- Holds a reducer off a robot's side plate, round a slip clutch, and takes the reducer's torque to the plate.
- Datum: the plate's inner face, with distances into the hull.
- Plate: 12 thick, bore 30, of which a part on the far side fills 8 mm. Six M5 screws on a 46 mm circle, one of them straight up from the shaft, come through and reach 8 mm past the datum.
- Reducer: flange face at 67, 80 across, with a 67.94 mm spigot 3 long and twelve M3 screws on a 74 mm circle that reach 9 mm in, the first ones 15 degrees either side of straight up.
- Clutch: 66 across, turning, from 10.7 upward. Its linings lie between 25 and 42, have to be inspected, and shed dust.
- A 17 mm shaft runs through the middle.
- Torque 127 N m when the clutch slips, 191 in a knock.
- 10 a year.

A cup suits this: a floor on the side plate, and a wall that reaches 67 mm to the reducer. It is 80 mm outside, like the reducer's flange, and 68 inside, which fits the spigot and leaves 1 mm round the clutch.

The floor is 9 mm thick. That gives the M5 screws 8 mm of thread and still clears the clutch by 1.7. A 3.5 mm pilot centres it in the plate's bore, where 4 mm are free. In a knock each M3 screw sees 191 / (12 x 0.037) = 430 N across it, and its hole is tapped 12 deep.

Two opposite windows, 30 x 24, one above and one below, are milled through the wall from 16 to 40. They show three linings directly and the fourth at a slant, and the dust falls out. Turned 6061 is enough for a wall of 6 mm.

The part in build123d (millimetres):

```python
"""Clutch housing."""

import math
from functools import cache
from build123d import *

LEAD_IN = 0.5
PILOT_PLAY = 0.06  # off the spigot
BAY = 120
SPINDLE_PILOT_D = 30
SPINDLE_BOLT_R = 23
WAVE_X = -53
WAVE_D = 80
WAVE_PILOT_D = 68
WAVE_BOLT_R = 37
HOUSING_FLOOR, HOUSING_PILOT_L, HOUSING_BORE, HOUSING_THREAD_L = 9, 3.5, 20, 12
HOUSING_WINDOW_W, HOUSING_WINDOW_L, HOUSING_WINDOW_Z, HOUSING_WINDOW_CORNER = 30, 24, 28, 6
BELOW = (Align.CENTER, Align.CENTER, Align.MAX)


def polar(r, angle):
    return r * math.cos(math.radians(angle)), r * math.sin(math.radians(angle))


def ring(r, count, start=0):
    return [polar(r, start + 360 * k / count) for k in range(count)]


def at_height(z, points):
    return [Pos(x, y, z) for x, y in points]


def half_section(*corners):
    """The half section of a round piece, from corners (r, z); a third number is that corner's chamfer."""
    points = []
    for k, (r, z, *cut) in enumerate(corners):
        here = Vector(r, z)
        ways = [(Vector(*corners[j % len(corners)][:2]) - here).normalized() for j in (k - 1, k + 1)]
        points += [here + way * cut[0] for way in ways] if cut else [here]
    with BuildSketch(Plane.XZ) as section:
        Polygon(*points, align=None)
    return section.sketch


def drill(places, d, depth):
    """Holes that go down their places' z."""
    with Locations(*places):
        Cylinder(d / 2, depth, align=BELOW, mode=Mode.SUBTRACT)


SPINDLE_BOLTS = ring(SPINDLE_BOLT_R, 6, 30)
WAVE_BOLTS = ring(WAVE_BOLT_R, 12, 15)


def holder_nut_section(*rest):
    """The floor that the M5 screws draw against the side plate, with its pilot."""
    pilot = (SPINDLE_PILOT_D - PILOT_PLAY) / 2
    return half_section((HOUSING_BORE / 2, HOUSING_FLOOR, LEAD_IN), (HOUSING_BORE / 2, -HOUSING_PILOT_L, LEAD_IN), (pilot, -HOUSING_PILOT_L, LEAD_IN),
                        (pilot, 0), *rest)


@cache
def make_clutch_housing():
    """Takes the reducer's torque to the side plate; its windows show the linings' wear and let their dust out.

    z = 0 is the plate's inner face, z runs into the hull, and y is up in the robot.
    """
    length = BAY + WAVE_X
    with BuildPart() as housing:
        revolve(holder_nut_section((WAVE_D / 2, 0, LEAD_IN), (WAVE_D / 2, length, LEAD_IN), (WAVE_PILOT_D / 2, length, LEAD_IN),
                                   (WAVE_PILOT_D / 2, HOUSING_FLOOR)), Axis.Z)
        drill(at_height(HOUSING_FLOOR, SPINDLE_BOLTS), 5, HOUSING_FLOOR)
        drill(at_height(length, WAVE_BOLTS), 3, HOUSING_THREAD_L)
        with BuildSketch(Plane.XZ):
            with Locations((0, HOUSING_WINDOW_Z)):
                RectangleRounded(HOUSING_WINDOW_W, HOUSING_WINDOW_L, HOUSING_WINDOW_CORNER)
        extrude(amount=WAVE_D, both=True, mode=Mode.SUBTRACT)
    return housing.part


result = make_clutch_housing()
```
